Link between a paint edger's head and its handle. Datum: the ball's centre.

- Socket below: spherical seat of 13.5 mm radius, 12° to 28° under the equator.
- Washer above: same sphere, bore 24 mm, top at 8.5 mm. Washer and collar are passed over the neck from the handle's end.
- Collar around the washer: 54.5 mm across, top at 8.5 mm.
- Handle core: nose face 27 mm along the handle, its axis 12 mm above the ball's centre. Its socket is 13.9 mm round and 10.9 mm across two flats, narrows 1.8° a side and is 30 mm deep; a 13.2 mm bore follows.
- The handle must work between 11° and 74° above the head's plane.
- Loads: 30 N push, 58 mm from the neck's root; 100 N pull; 149 N clamp on the ball.
- Wet with water and emulsion, and the ball must keep its size.
- 200,000 a year.

Acetal suits the ball: it is stiff and hardly swells in water. The piece is injection moulded and parted on its middle plane, so every hollow opens sideways.

A straight neck 10 mm deep would meet the washer's rim at 55°. This one leaves the ball upward and then bends along the handle, which lets the handle down to 11°. Channels make it an I-section, 12.5 mm wide with a 2.5 mm web. Just outside the ball it is about 8 mm deep, and the push gives 30 × 58/132 = 13 MPa.

The 27 mm ball is slotted from both sides to avoid a thick lump that would sink as it cools. A plain band 12 mm wide runs round it.

A 17 mm flange stops on the core's nose. The spigot is 0.1 mm tight in the socket, and its flats carry torque. Its forked end springs out behind the socket, with barbs that catch 0.5 mm a side; their ledge lies 0.4 mm past the socket's end, so they always clear it.

CAD program (CadQuery, mm):

```python
"""Ball neck, from the ball's centre: Z runs along the handle and Y above it, not square to the head."""

import cadquery as cq
from math import radians, sqrt, tan

WALL = 2.5
DRAFT = 1
BALL_D = 27
OFFSET = 12  # of the handle's axis
BAND_W, FIN_T, FIN_PITCH, FIN_COUNT = 12, 1.5, 5.3, 3
SLOT_FLOOR_D = 22
NECK_W, NECK_T, NECK_WALL, NECK_BEND = 12.5, 10, 2.4, 14
NECK_ROOT, NECK_KNEE, NECK_THROAT = (5, 1.5), (15, 7), (6, 8)
KNEE_R, BEND_R, NECK_EDGE = 2, 8, 0.6
FLANGE_D, FLANGE_T, NOSE_AT = 17, 2, 27
SPIGOT_D, SPIGOT_FLATS, SPIGOT_L, SPIGOT_TAPER = 14, 11, 30, 1.8
BARB, BARB_GAP, BARB_L, FORK_W, FORK_L = 0.5, 0.4, 3.5, 9, 12.5
HOLLOW_W, HOLLOW_L, HOLLOW_PITCH = 7.5, 7.5, 10  # two pockets a side core out the spigot


def pockets(floor, x, depth):
    """A pocket in either side: its floor, drawn flat, lies at x, and it widens outwards by the draft."""
    mouth = floor.offset2D(depth * tan(radians(DRAFT)), "intersection")[0]
    pocket = cq.Solid.makeLoft([floor, mouth.moved(cq.Location((0, 0, depth)))])
    place = cq.Location(cq.Plane((x, 0, 0), (0, 1, 0), (1, 0, 0)))
    return cq.Workplane(obj=pocket.moved(place)).mirror("YZ", union=True)


def ball_slots():
    """The slots on one side of the ball: a cone inside the bearing band, less the fins."""
    rim = sqrt(BALL_D**2 - BAND_W**2) / 2
    flare = (rim - SLOT_FLOOR_D / 2) / (BAND_W / 2 - WALL / 2)
    cone = cq.Solid.makeCone(
        SLOT_FLOOR_D / 2,
        SLOT_FLOOR_D / 2 + flare * BALL_D / 2,
        BALL_D / 2,
        cq.Vector(WALL / 2, 0, 0),
        cq.Vector(1, 0, 0),
    )
    fins = (
        cq.Workplane("YZ", origin=(WALL / 2, 0, 0))
        .rarray(1, FIN_PITCH, 1, FIN_COUNT)
        .rect(2 * BALL_D, FIN_T)
        .extrude(BALL_D / 2, taper=DRAFT)
    )
    cross_fin = (
        cq.Workplane("YZ", origin=(WALL / 2, 0, 0))
        .rect(FIN_T, 2 * BALL_D)
        .extrude(BALL_D / 2, taper=DRAFT)
    )
    return cq.Workplane(obj=cone).cut(fins).cut(cross_fin)


def spigot():
    """Flange, and a tapered spigot with two flats that is pressed into the core until its forked, barbed end snaps"""
    r, ledge, end = SPIGOT_D / 2, SPIGOT_L + BARB_GAP, SPIGOT_L + BARB_L
    tip = r - ledge * tan(radians(SPIGOT_TAPER))
    plug = (
        cq.Workplane("YZ")
        .polyline([
            (0, 0), (r, 0), (tip, ledge), (tip + BARB, ledge + 0.02),
            (tip + BARB, ledge + BARB), (tip - BARB, end), (0, end + 0.2),
        ])
        .close()
        .revolve(360, (0, 0, 0), (0, 1, 0))
    )
    flats = cq.Workplane("XY").rect(SPIGOT_FLATS, FLANGE_D).extrude(end + 1, taper=SPIGOT_TAPER)
    flange = (
        cq.Workplane("YZ")
        .polyline([(0, -FLANGE_T - 0.4), (FLANGE_D / 2, -FLANGE_T), (FLANGE_D / 2, 0), (0, 0.1)])
        .close()
        .revolve(360, (0, 0, 0), (0, 1, 0))
    )
    plug = plug.intersect(flats).union(flange)

    fork = cq.Workplane().moveTo(0, end).rect(FORK_W - 2 * 1.5, 2 * FORK_L - 2 * 1.5).offset2D(1.5)
    plug = plug.cut(pockets(fork.val(), 0, r))
    for z in (1, 1 + HOLLOW_PITCH):
        hollow = cq.Workplane().moveTo(0, z + HOLLOW_L / 2).rect(HOLLOW_W - 2, HOLLOW_L - 2).offset2D(1)
        plug = plug.cut(pockets(hollow.val(), WALL / 2, r))
    return plug


slots, plug = ball_slots(), spigot()
upper, lower, end = OFFSET + NECK_T / 2, OFFSET - NECK_T / 2, NOSE_AT - 0.2
side = (
    cq.Sketch()
    .polygon([
        NECK_ROOT, NECK_KNEE, (upper, NECK_BEND), (upper, end),
        (lower, end), (lower, NECK_BEND), NECK_THROAT, NECK_ROOT,
    ])
    .vertices(cq.selectors.NearestToPointSelector((*NECK_KNEE, 0)))
    .fillet(KNEE_R)
    .reset()
    .vertices(cq.selectors.BoxSelector((lower - 1, NECK_BEND - 0.01, -1), (upper + 1, NECK_BEND + 0.01, 1)))
    .fillet(BEND_R)
    .reset()
)
neck = (
    cq.Workplane("YZ")
    .placeSketch(side)
    .extrude(NECK_W / 2, taper=DRAFT)
    .faces(">X")
    .edges()
    .fillet(NECK_EDGE)
    .mirror("YZ", union=True)
)
# A channel in each side leaves an I-section
channel = side.wires().val().offset2D(-NECK_WALL)[0]
neck = neck.cut(pockets(channel, WALL / 2, NECK_W / 2))

ball = cq.Workplane().sphere(BALL_D / 2).rotate((0, 0, 0), (0, 1, 0), 90)
neck = neck.union(ball).cut(slots).cut(slots.mirror("YZ"))
neck = neck.union(plug.translate((0, OFFSET, NOSE_AT)))

result = neck
```
